- One of two equal brackets, above and below, that hold a folding boom's vertical hinge pin beyond a corner block.
- Datum: the pin's axis, on the block's face; the block lies toward -x.
- Pin: 9.96 mm across, with a 15 mm head. Head and end washer are 59.1 mm apart and must not pinch the brackets. The block is 47 mm high.
- Block: M4 threads at (-18, -21) and (-18, 21); 3 mm dowels at (-14, -9) and (-14, 9), standing 3.5 mm proud.
- Load: 0.8 kN sideways on the pin in hover, 1.6 kN in a hard pull-up, toward the block or away from it.
- The boom turns through 90 degrees by hand.
- Outdoors. 2,400 a year.

Head, washer and block leave 12.1 mm for two brackets, so each is 6 mm thick and the pin keeps 0.1 mm of float. At 1.6 kN the pin presses on 10 x 6 mm of bore, which is 27 MPa. I use 7075 to keep that bore from wearing oval.

In plan it is a rounded triangle. A 10 mm radius round the pin leaves 5 mm of wall, and two lobes take the screws. The dowels carry the side load and fix the pin's place; their holes are 3.02 mm for a slip fit, while the screw holes have clearance.

A pocket 2.5 mm deep lightens the middle. Its floor is 3.5 mm thick, flush with the dowels' ends. The screw heads are sunk 3 mm.

Everything is reached from one side, so it is milled from a block in one setting and faced off its carrier. One shape serves above and below.

CAD program (CadQuery, mm):

```python
"""Hinge bracket."""

import math
import cadquery as cq

CLEAR = {2.5: 2.9, 3: 3.4, 4: 4.5, 5: 5.5}


def polar(radius, angle):
    return radius * math.cos(math.radians(angle)), radius * math.sin(math.radians(angle))


PIN_D = 10
BRACKET_T = 6
BRACKET_SINK = 3
BRACKET_SCREWS, BRACKET_DOWELS, BRACKET_POCKET = [(-18, -21), (-18, 21)], [(-14, -9), (-14, 9)], 2.5
DOWEL_SLIP = 3.02
KNUCKLE_R = 10


def belt(*wheels):
    """The wire of a belt round wheels (x, y, radius), given anticlockwise."""
    leaves = [
        math.degrees(math.atan2(b[1] - a[1], b[0] - a[0]) - math.acos((a[2] - b[2]) / math.dist(a[:2], b[:2])))
        for a, b in zip(wheels, wheels[1:] + wheels[:1])
    ]

    def rim(wheel, angle):
        x, y = polar(wheel[2], angle)
        return wheel[0] + x, wheel[1] + y

    wire = cq.Workplane("XY").moveTo(*rim(wheels[0], leaves[-1]))
    for k, wheel in enumerate(wheels):
        first, last = leaves[k - 1], leaves[k]
        wire = wire.threePointArc(rim(wheel, first + (last - first) % 360 / 2), rim(wheel, last))
        wire = wire.lineTo(*rim(wheels[(k + 1) % len(wheels)], last))
    return wire.close()


pocket = (
    cq.Workplane("XY", origin=(0, 0, BRACKET_T))
    .polyline([(-22, -14), (-13, -14), (-8, -9), (-10, 0), (-8, 9), (-13, 14), (-22, 14)])
    .close()
    .extrude(-BRACKET_POCKET)
    .edges("|Z")
    .filter(lambda e: abs(e.Center().y) > 1)
    .fillet(2)
    .edges(cq.selectors.NearestToPointSelector((-10, 0, BRACKET_T - BRACKET_POCKET / 2)))
    .fillet(6)
)

bracket = (
    belt((0, 0, KNUCKLE_R), (*BRACKET_SCREWS[1], 6.5), (*BRACKET_SCREWS[0], 6.5))
    .extrude(BRACKET_T)
    .cut(pocket)
    .faces(">Z")
    .workplane(origin=(0, 0, BRACKET_T))
    .tag("top")
    .pushPoints(BRACKET_DOWELS)
    .hole(DOWEL_SLIP)
    .workplaneFromTagged("top")
    .pushPoints([(0, 0)])
    .hole(PIN_D)
    .workplaneFromTagged("top")
    .pushPoints(BRACKET_SCREWS)
    .cboreHole(CLEAR[4], 8, BRACKET_SINK)
)

result = bracket
```
